- Carries one driven wheel of an indoor robot and lets it follow the floor. 300 a year.
- Datum: the pivot axis. The 10 mm pin runs in two flanged bushes, 12 mm outside with 9 mm bodies and 1 mm flanges, between fork cheeks 32.8 mm apart.
- Wheel axle: 180 mm behind, 8.5 mm below. Its end is 16 mm round and 29 mm long, with a flat 6.5 mm under its centre. A keeper plate with four M5 clearance holes at 30 × 16 mm presses on the flat. The wheel runs 47 mm outboard.
- Spring: 26 mm coil, 222 mm behind, its foot 7 mm above the pivot. A fixed 10 mm sleeve stands inside it.
- Swing: 3.45° down, 4.2° up, ended by 20 mm rubber rings, faces 11 mm below and 24 mm above the pivot.
- The chassis lies 16 mm below the pivot, but is open from 100 to 207 mm behind it.
- The fork's floor lies 13 mm below the pivot. Its two screw heads, 9.5 mm across, sit 10 mm ahead of and behind the pivot and rise to 10.25 mm below it.
- Loads: 172 N up at the wheel, three times that in a knock.

The arm has to join three points in one plane, so it is a single profile milled from 30 mm aluminium. That width takes the whole axle end and sets the two bushes at its outer faces, where they best resist the wheel's overhang.

The beam tapers from 18 to 14 mm high. It deepens to 23.5 mm round the axle, where the chassis is open. The axle enters a slot from below, so the wheel comes off without pulling the arm. The underside stops 0.5 mm short of the axle's flat, so the keeper presses on the axle and not on the arm.

The tail is 6 mm thick, with a 2 mm deep seat that keeps the spring in place. A 15 mm hole clears the sleeve as the arm swings. In a knock the tail takes 3 × 172 × 180/222 = 418 N. Counted as 4 mm thick throughout, it sees 418 × 13.5 / 80 = 71 MPa, against about 276.

The part in build123d (millimetres):

```python
"""Swing arm."""

from build123d import *

SIDES = (-1, 1)  # left, right
UNDER = (Align.CENTER, Align.CENTER, Align.MAX)
PITCH = {2: 0.4, 3: 0.5, 4: 0.7, 5: 0.8, 6: 1}  # ISO coarse threads
WHEEL_D = 165
AXLE_D = 16
AXLE_FLAT = 6.5
SWING_W = 30
SWING_L = 180
PIVOT_Z = 91
SWING_TOP, SWING_WAIST, SWING_TAIL, SWING_END = 9, -5, 3, 238
AXLE_DROP = PIVOT_Z - WHEEL_D / 2
CLAMP_L = 44
CLAMP_GAP = 0.5
CLAMP_BOLTS = (30, 16)
BUSH_D = 12
SPRING_X = 42
SPRING_D = 26
SPRING_SEAT = 2
SLEEVE_D = 10


def grid(dx, dy, x=0, y=0):
    return [(x + a * dx / 2, y + b * dy / 2) for a in SIDES for b in SIDES]


def facing(point, normal, x_dir=None):
    return Location(Plane(origin=point, x_dir=x_dir, z_dir=normal))


def below(points, z):
    return [Pos(x, y, z) * Rot(180, 0, 0) for x, y in points]


def holes(places, d, depth):
    """Holes that start at these places and run down their z."""
    with Locations(*places):
        Cylinder(d / 2, depth, align=UNDER, mode=Mode.SUBTRACT)


def blind_threads(places, m, depth):
    holes(places, m, depth)
    holes(places, m - PITCH[m], depth + 4 * PITCH[m])


CLAMP_Z = -AXLE_DROP - AXLE_FLAT


def swing_arm_outline():
    belly, near, far = CLAMP_Z + CLAMP_GAP, SWING_L - CLAMP_L / 2, SWING_L + CLAMP_L / 2
    with BuildSketch() as outline:
        Polygon((0, -SWING_TOP), (near - 8, SWING_WAIST), (near, belly), (far, belly), (far, SWING_TAIL), (SWING_END, SWING_TAIL), (SWING_END, SWING_TOP),
                (0, SWING_TOP), align=None)
        fillet([v for v in outline.vertices() if (v.X, v.Y) in ((near - 8, SWING_WAIST), (far, SWING_TAIL))], 7)
        Circle(SWING_TOP)
        with Locations((SWING_L, -AXLE_DROP - 10)):
            SlotCenterToCenter(20, AXLE_D, rotation=90, mode=Mode.SUBTRACT)
    return outline.sketch


BUSH_BORE, SEAT, SEAT_D, SEAT_HOLE = facing((0, SWING_W / 2, 0), (0, 1, 0)), Pos(SWING_L + SPRING_X, 0, SWING_TOP), SPRING_D + 1, SLEEVE_D + 5
CLAMP_SCREWS, CLAMP_THREAD = below(grid(*CLAMP_BOLTS, SWING_L), CLAMP_Z + CLAMP_GAP), 10

with BuildPart() as arm:
    extrude(Plane.XZ * swing_arm_outline(), SWING_W / 2, both=True)
    holes([BUSH_BORE], BUSH_D, SWING_W)
    holes([SEAT], SEAT_HOLE, SWING_TOP - SWING_TAIL)
    holes([SEAT], SEAT_D, SPRING_SEAT)
    blind_threads(CLAMP_SCREWS, 5, CLAMP_THREAD)

result = arm.part
```
